Below a drone motor's lower bearing, the base has an M35 × 1.5 thread from its mounting face up to 8 mm. We want a removable part there that keeps dirt and water out and holds the bearing's outer ring up against its shoulder, including against a downward push taken as 411 N.

The ring's lower face is 9 mm above the mounting face, and only its land between 27 and 31.4 mm diameter may be touched. From 8.3 mm up, the housing's bore is 31.98 mm. Inside turn a 20 mm disc, from 6.5 to 9 mm, and screw heads within 14.5 mm diameter, down to 3.5 mm. Nothing may stand proud of the mounting face, where a flat plate bolts on. Depots open it to change bearings. 1,000 a year.

Aluminium 6061-T6 suits the aluminium base and is quick to turn. Thread and nose are cut in one chucking, so the nose presses evenly round the ring.

The nose is 31 mm outside and 29 mm inside, within the permitted land. Tightened to 8 N m, the thread pushes with about 8/(0.2 × 0.035) = 1,140 N, well over 411 N, and the nose sees 12 MPa. A dry thread would let water creep in along its helix, so the part goes in with low-strength thread lock, which seals the thread, keeps it from shaking loose and still lets a depot undo it. The part is 8.5 mm tall, so its outer face ends 0.5 mm inside the mounting face.

A face-pin driver turns it by two 3 mm blind holes, since a hexagon would stand proud. The holes need metal round them, so the cavity is stepped: 22 mm wide up to 4.5 mm from the outer face, 29 mm above. The 1.2 mm floor passes 1.8 mm under the turning screw heads.

CAD program (CadQuery, mm):

```python
"""Bottom cover. Screws into the base, shuts the bearing tube, and clamps the lower bearing's outer ring against its shoulder.
Its origin is the middle of its outer face, 0.5 mm above the base's mounting face; z runs up to the bearing."""

import math
import cadquery as cq

DRILL_POINT = 140
COVER_D = 35
COVER_EDGE = 1
COVER_Z, COVER_THREAD_L, COVER_T = 0.5, 7, 1.2
COVER_NOSE_D, COVER_NOSE_BORE, COVER_STEP, COVER_BORE = 31, 29, 4.5, 22  # the nose bears on the outer ring alone
COVER_PIN_D, COVER_PIN_DEPTH, COVER_PCD = 3, 3, 27  # two holes for a face-pin driver
LOWER_BEARING_Z = 9


def drill_point(d):
    return d / 2 / math.tan(math.radians(DRILL_POINT / 2))


def drilled_hole(d, depth):
    """A blind hole that runs up from z = 0."""
    return (
        cq.Workplane("XZ")
        .polyline([(0, 0), (d / 2, 0), (d / 2, depth), (0, depth + drill_point(d))])
        .close()
        .revolve(360, (0, 0, 0), (0, 1, 0))
    )


top = LOWER_BEARING_Z - COVER_Z
pin_hole = drilled_hole(COVER_PIN_D, COVER_PIN_DEPTH).val()
pin_holes = (
    cq.Workplane("XY")
    .polarArray(COVER_PCD / 2, 0, 360, 2)
    .eachpoint(lambda loc: pin_hole.moved(loc))
)
nose = cq.Workplane("XY").circle(COVER_NOSE_D / 2).extrude(top)

cover = (
    cq.Workplane("XY")
    .circle(COVER_D / 2)
    .extrude(COVER_THREAD_L)
    .edges("%CIRCLE")
    .chamfer(COVER_EDGE)
    .union(nose)
    .faces(">Z")
    .workplane()
    .cboreHole(COVER_BORE, COVER_NOSE_BORE, top - COVER_STEP, top - COVER_T)
    .cut(pin_holes)
)

result = cover
```
